Three motor wires, each 1 mm thick, run along the underside of every arm of a small quadcopter and must be kept out of the propeller below. The arm is a flat bar 5 mm wide and 2 mm thick with square edges, and the holder has to go on from below without tools, stay on through rotor vibration, and come off again when a motor is changed. Four arms per aircraft make 40,000 a year.

It has to stretch over the arm and spring back, so it is moulded in TPU as one constant section, 5 mm long, that the tool can release along the arm.

The section is a U, 6.6 mm wide. Its slot is 4.7 mm, so it squeezes the 5 mm arm by 0.3 mm and doesn't creep along it. Two hooks are drawn 0.6 mm in from the arm's top edges, and reach 0.45 mm over them once the arm has spread the slot. Their ramps open to 5.3 mm at the top, wider than the arm, so a push from below spreads the sides by itself.

Under the arm, a 0.7 mm floor leaves a channel 3.8 mm wide and 1.1 mm high, enough for the three wires side by side. Ledges beside the channel bear on the arm's underside, so the wires aren't crushed.

CAD program (FreeCAD, mm):

```python
"""Wire clip. Along x; z = 0 is the arm's underside. Three motor wires lie between the clip's floor and the arm."""

import FreeCAD as App
import Part
from FreeCAD import Vector

PLATE_T = 2
ARM_W = 5
SQUEEZE = 0.3                                    # by which a TPU fitting is narrower than what it grips
CLIP_L = 5
CLIP_W = 6.6
CLIP_DROP = 1.8
CLIP_WALL = 0.7
CLIP_HOOK, CLIP_HOOK_H, CLIP_LAND = 0.6, 1.1, 0.25   # the hooks' ramps reach past the arm's edges

side, arm, mouth = CLIP_W / 2, (ARM_W - SQUEEZE) / 2, ARM_W / 2 - CLIP_HOOK
top = PLATE_T + CLIP_HOOK_H
half = [(side, -CLIP_DROP), (side, top), ((ARM_W + SQUEEZE) / 2, top), (mouth, PLATE_T + CLIP_LAND), (mouth, PLATE_T),
        (arm, PLATE_T), (arm, 0), (mouth, 0), (mouth, CLIP_WALL - CLIP_DROP)]
outline = half + [(-y, z) for y, z in reversed(half)]
profile = Part.makePolygon([Vector(-CLIP_L / 2, y, z) for y, z in outline + outline[:1]])
clip = Part.Face(profile).extrude(Vector(CLIP_L, 0, 0))

result = clip
Part.show(result)
```
